This is the base plate of a small robot car, and also its motor and sensor circuit board. Datum: centre of the top face, y forward, mm.

- Tyres 42 diameter, 19 wide, centred at x ±43.5 on an axle 5 above the top face.
- M3 posts at (±42, ±29).
- 2 mm screws at (±25.5, ±9.5) for motors and (±8, ±47.4) for casters.
- Cell holder: 2.4 pegs at (±20, −29); 1.6 wide pins at (±27.8, −21.3 and −36.7).
- 0.64 square pins, pitch 2.54: 10 × 2 at (0, 25), 4 × 1 at (0, 31.8).
- 0.5 square pins: five sensors at x 0, ±14, ±28, y 35.5, each with pins at ±2, ±1.27; two sensors at (±21.6, 44.6), turned 12° outwards, with four pins 2 apart, 5.2 behind; motor sockets at (±6, −6), pins ±1 in x.
- Stay inside a 120 circle.
- The car weighs 3.5 N; half may rest on one caster.
- 6,000 a year, indoors.

The plate has to be a circuit as well as a frame, so it is FR4, etched, drilled and routed, 1.6 mm thick.

A 110 mm disc leaves 2.3 mm of board outside the post holes. The tyres pass through the plate's plane, so each side has a notch. Its inner edge is at x = 31.5, 2.5 mm from the tyre, and it is 50 mm long, which gives 4 mm at each end of the 42 mm wheel. A longer notch would eat into the 2.35 mm left beside the post holes. The inner corners have a 3 mm radius.

The neck between the notches is 63 mm wide. Half the car's weight on a caster bends it with 1.75 × 47.4 = 83 N mm, or 3 MPa, so no ribs are needed.

Holes are 3.3 mm for M3, 2.3 for the 2 mm screws, 2.6 for the pegs and 1.8 for the contacts. Pins get 1.0 mm, or 0.75 to 0.8 for the thin ones.

The model, in CadQuery:

```python
"""Lower deck. Its underside is z = 0, so the brief's datum, the top face, is at z = 1.6."""

import cadquery as cq

SIDES = (-1, 1)  # left, right
PITCH = 2.54  # of all pin headers
PIN_HOLE = 1.0
M2_CLEAR = 2.3
M3_CLEAR = 3.3
DECK_D, DECK_T = 110, 1.6
NOTCH_X, NOTCH_L, NOTCH_R = 31.5, 50, 3
POST_X = 42
POST_Y = 29
POSTS = [(i * POST_X, j * POST_Y) for i in SIDES for j in SIDES]
CLAMP_X = 25.5
EAR_Y = 9.5
CLAMP_SCREWS = [(i * CLAMP_X, j * EAR_Y) for i in SIDES for j in SIDES]
CASTER_Y = 47.4
CASTER_SCREW_X = 8
CASTER_SCREWS = [(i * CASTER_SCREW_X, j * CASTER_Y) for j in SIDES for i in SIDES]
HOLDER_Y = -29
BAY_Y = 7.7
HOLDER_PEG_X = 20
HOLDER_PEG_D = 2.4
HOLDER_PEGS, HOLDER_PEG_HOLE = [(i * HOLDER_PEG_X, HOLDER_Y) for i in SIDES], HOLDER_PEG_D + 0.2
CONTACT_X = 27.7
CONTACT_T = 0.2
CONTACT_HOLE = 1.8
CONTACTS = [(i * (CONTACT_X + CONTACT_T / 2), HOLDER_Y + j * BAY_Y) for i in SIDES for j in SIDES]
LOWER_HEADER_Y = 25
SONAR_Y = 31.8
LINE_SENSORS = [(14 * k, 35.5, 0) for k in range(-2, 3)]
LINE_PINS = [(i * 2, j * PITCH / 2) for j in SIDES for i in SIDES]
OBSTACLE_SENSORS = [(i * 21.6, 44.6, -i * 12) for i in SIDES]
OBSTACLE_PINS = [((k - 1.5) * 2, -5.2) for k in range(4)]
SENSOR_HOLE = 0.8
MOTOR_SOCKETS = [(i * 6, -6, 0) for i in SIDES]  # JST PH
MOTOR_PINS = [(-1, 0), (1, 0)]
MOTOR_PIN_HOLE = 0.75


def pin_grid(columns, rows):
    """Pin places of a header about its middle, the columns along x."""
    return [((i - (columns - 1) / 2) * PITCH, (j - (rows - 1) / 2) * PITCH) for i in range(columns) for j in range(rows)]


def on_deck(at):
    """Where a part stands on a deck."""
    return cq.Location((at[0], at[1], 0), (0, 0, 1), at[2])


def pins_of(at, pins):
    return [(on_deck(at) * cq.Location((x, y, 0))).toTuple()[0][:2] for x, y in pins]


LOWER_HOLES = [
    (M3_CLEAR, POSTS),
    (M2_CLEAR, CLAMP_SCREWS + CASTER_SCREWS),
    (HOLDER_PEG_HOLE, HOLDER_PEGS),
    (CONTACT_HOLE, CONTACTS),
    (PIN_HOLE, pins_of((0, LOWER_HEADER_Y, 0), pin_grid(10, 2)) + pins_of((0, SONAR_Y, 0), pin_grid(4, 1))),
    (SENSOR_HOLE, [p for at in LINE_SENSORS for p in pins_of(at, LINE_PINS)] + [p for at in OBSTACLE_SENSORS for p in pins_of(at, OBSTACLE_PINS)]),
    (MOTOR_PIN_HOLE, [p for at in MOTOR_SOCKETS for p in pins_of(at, MOTOR_PINS)]),
]

# wheel notches
notches = (
    cq.Workplane("XY")
    .pushPoints([(i * (NOTCH_X + DECK_D / 4), 0) for i in SIDES])
    .rect(DECK_D / 2, NOTCH_L)
    .extrude(DECK_T)
    .edges("|Z")
    .fillet(NOTCH_R)
)

deck = cq.Workplane("XY").circle(DECK_D / 2).extrude(DECK_T).cut(notches)
for d, places in LOWER_HOLES:
    deck = deck.cut(cq.Workplane("XY").pushPoints(places).circle(d / 2).extrude(DECK_T))

result = deck
```
